Design the threaded piece that sits loose in a spring-steel holder behind a rack rail. An M6 x 1 screw enters from the front and is tightened to 3 N m, pulling with 2,500 N. Nobody can hold this piece while that happens.

Heights are from the inner face of the holder's floor, on the screw's axis:

- two side walls, 12.0 mm apart near the floor and 12.5 mm near the top;
- two pairs of end stops, 11.5 mm apart and 1.9 mm high;
- two ledges at 5.4 mm, with an 8.9 mm opening between them, which take the pull;
- a 7.3 mm hole in the floor for the screw's tip.

It must shift at least 0.4 mm towards each wall and 0.2 mm towards each stop, but never spin. It is tilted in past one ledge. The screw may arrive off centre. The air is dry, and 5,000,000 are needed a year.

A square of 11 mm leaves 0.5 mm to each wall and about 0.25 mm to each stop. Its diagonal is 14.7 mm, more than the 12.5 mm between the walls, so it cannot spin.

The ledges support it only near two edges, so it bends like a short beam: 1,250 N × 3.55 mm / (5 × 4.2² / 6) = 300 MPa. At 3.2 mm thick this would be 520 MPa, past the roughly 340 MPa yield of headed low-carbon steel. At 4.2 mm it keeps about 1.2 mm of axial play.

At five million a year it is upset from C10C wire, squared and pierced in a former, then tapped and zinc plated. Metal does not fill sharp die corners, so these have a 1 mm radius and fall away at 45 degrees outside a 13.8 mm circle; the face edges are rounded to 0.2 mm. Countersinks of 6.4 mm on both faces guide an off-centre screw, whichever way up the nut lies.

The model, in CadQuery:

```python
"""Nut."""

import cadquery as cq

THREAD = 6
NUT_W, NUT_H, CORNER_R, NUT_EDGE_R = 11, 4.2, 1, 0.2
FACE_D = 13.8  # outside this circle the corners fall away at 45 degrees
SINK_D = 6.4  # the underside is like the top

envelope = (
    cq.Workplane("XZ")
    .polyline([
        (0, 0),
        (FACE_D / 2, 0),
        ((FACE_D + NUT_H) / 2, NUT_H / 2),
        (FACE_D / 2, NUT_H),
        (0, NUT_H),
    ])
    .close()
    .revolve(360, (0, 0, 0), (0, 1, 0))
)

nut = (
    cq.Workplane("XY")
    .box(NUT_W, NUT_W, NUT_H, centered=(True, True, False))
    .edges("|Z")
    .fillet(CORNER_R)
    .faces("|Z")
    .edges()
    .fillet(NUT_EDGE_R)
    .intersect(envelope)
    .faces(">Z")
    .workplane(origin=(0, 0, 0))
    .cskHole(THREAD, SINK_D, 90)
    .faces("<Z")
    .workplane(origin=(0, 0, 0))
    .cskHole(THREAD, SINK_D, 90)
)

result = nut
```
